- Passes 250 W from ten heat-pipe legs to about 14 l/s of air moving along y.
- Datum: middle of the stack in x and y; z from the cooler's contact face.
- Legs: 6 mm, upright, at (±35, 0), (±48.5, ±8) and (±25, ±13), straight from z = 41 to 153. Soldered; the solder must be fed after the stack is in place.
- Fans: 120.8 mm square over their pads, axis at z = 96.5, seated at y = ±21.5.
- Each fan is held by two 1.2 mm spring wires, one a side. Each wire must catch near x = ±60, 16 mm from the middle towards its fan, and pulls that way with about 11 N. It passes the fan's seat at x = ±62.8; stay inside that.
- Light weight matters.
- 20,000 stacks a year.

Much surface at little mass means thin aluminium: 1050-H14, 0.4 mm thick. Fifty fins at a pitch of 2.2 mm fill 110 mm of the straight legs, leave gaps of 1.8 mm and give about 0.45 m².

A progressive die suits a million fins a year. It folds flanges on both sides, which set the pitch and close part of the side against leaking air. Dovetails on the outer flanges lock each fin into the next.

A collar round each leg reaches to the next fin and gives the solder an area to hold. Beside every leg the hole widens into a keyhole 5.2 mm across, through which a needle lays solder paste down the whole stack. Nickel plating makes the aluminium solderable.

On each side, slots let the spring wires in behind a tooth. Its face leans 20°, so the pull draws the wire inward. Lips 1 mm high stand beside the fans' pads. The edges behind the fans are toothed, 2 mm deep.

The part in CadQuery (millimetres):

```python
"""Fin stack. Built upside down, as it leaves the press: z = 0 is the top fin's face."""

from math import radians, tan
import cadquery as cq

seat_d = 6.1
middle_pipe, wide_pipe, narrow_pipe = (0, 35, 35, 0, 35), (6.8, 32, 48.5, 8, 34.5), (13.6, 51.5, 25, 13, 35.5)
pipes = (middle_pipe, wide_pipe, narrow_pipe)
legs = sorted({(i * p[2], j * p[3]) for p in pipes for i in (1, -1) for j in (1, -1)})
fin_t = 0.4
fin_pitch = 2.2
fin_count = 50
stack_w, stack_d, seat_y, flange_x, slot_x, catch_x, catch_y, catch_lean = 125, 45, 21.5, 58.5, 55.5, 61.5, 16, 20
flanges = [(-11, -7), (-6.2, 6.2), (7, 11)]
lock_neck, lock_head, lock_h = 1.4, 2.2, 1  # a dovetail on each outer flange locks into the next fin
seam_w, seam_deep = 0.15, 0.08  # the zipped fins are one solid, and their seams and locks shallow lines on it
feed_w, feed_at = 5.2, 2  # a keyhole beside each leg takes the needle that lays solder paste through all fins, and is wide enough for the collar to run round it
teeth, tooth_pitch, tooth_deep = 4, 8, 2  # on the edges behind the fans
pad_side = 60.4


def catch_face(x):
    """y of the leaning tooth that holds a clip."""
    return catch_y + (catch_x - x) * tan(radians(catch_lean))


def fin_outline():
    lip_x = pad_side + 0.6
    quarter = [(flange_x, flanges[-1][1]), (slot_x, flanges[-1][1]), (slot_x, catch_face(slot_x)), (catch_x, catch_y),
               (stack_w / 2, seat_y - 0.5), (stack_w / 2, stack_d / 2), (lip_x, stack_d / 2), (lip_x, seat_y)]
    quarter += [((k + 1) * tooth_pitch / 2, seat_y - tooth_deep * (k % 2)) for k in range(2 * teeth, -1, -1)]
    half = quarter + [(0, seat_y - tooth_deep)] + [(-x, y) for x, y in quarter[::-1]]
    return half + [(-x, -y) for x, y in half]


def keyholes(wall=0):
    height, width = fin_count * fin_pitch, feed_w + 2 * wall
    seats = cq.Workplane("XY").pushPoints(legs).circle(seat_d / 2 + wall).extrude(height)
    feeds = (
        cq.Workplane("XY")
        .pushPoints([(x, y - feed_at / 2) for x, y in legs])
        .slot2D(feed_at + width, width, 90)
        .extrude(height)
    )
    return seats.union(feeds)


def fin_seam():
    """The line along which a fin's flanges meet the next fin, round the dovetail on each outer flange."""
    reach, middle = flanges[-1][1] + 1, sum(flanges[-1]) / 2
    lock = [(-lock_neck / 2, 0), (-lock_head / 2, lock_h), (lock_head / 2, lock_h), (lock_neck / 2, 0)]
    return (
        cq.Workplane("YZ")
        .polyline([(-reach, 0), *[(y + dy, z) for y in (-middle, middle) for dy, z in lock], (reach, 0)])
        .offset2D(seam_w / 2, "intersection")
        .extrude(seam_deep)
    )


fin = cq.Workplane("XY").polyline(fin_outline()).close().extrude(fin_t).val()
fins = (
    cq.Workplane("XY")
    .pushPoints([(0, 0, k * fin_pitch) for k in range(fin_count)])
    .eachpoint(lambda loc: fin.moved(loc))
)

# flanges and collars reach from fin to fin
stack = keyholes(fin_t)
for y0, y1 in flanges:
    stack = stack.union(
        cq.Workplane("XY")
        .pushPoints([(s * (flange_x - fin_t / 2), (y0 + y1) / 2) for s in (1, -1)])
        .rect(fin_t, y1 - y0)
        .extrude(fin_count * fin_pitch)
    )
stack = stack.union(fins).cut(keyholes())

seam = fin_seam().val()
seams = (
    cq.Workplane("XY")
    .pushPoints([(x, 0, k * fin_pitch) for x in (flange_x - seam_deep, -flange_x) for k in range(1, fin_count)])
    .eachpoint(lambda loc: seam.moved(loc))
)

result = stack.cut(seams)
```
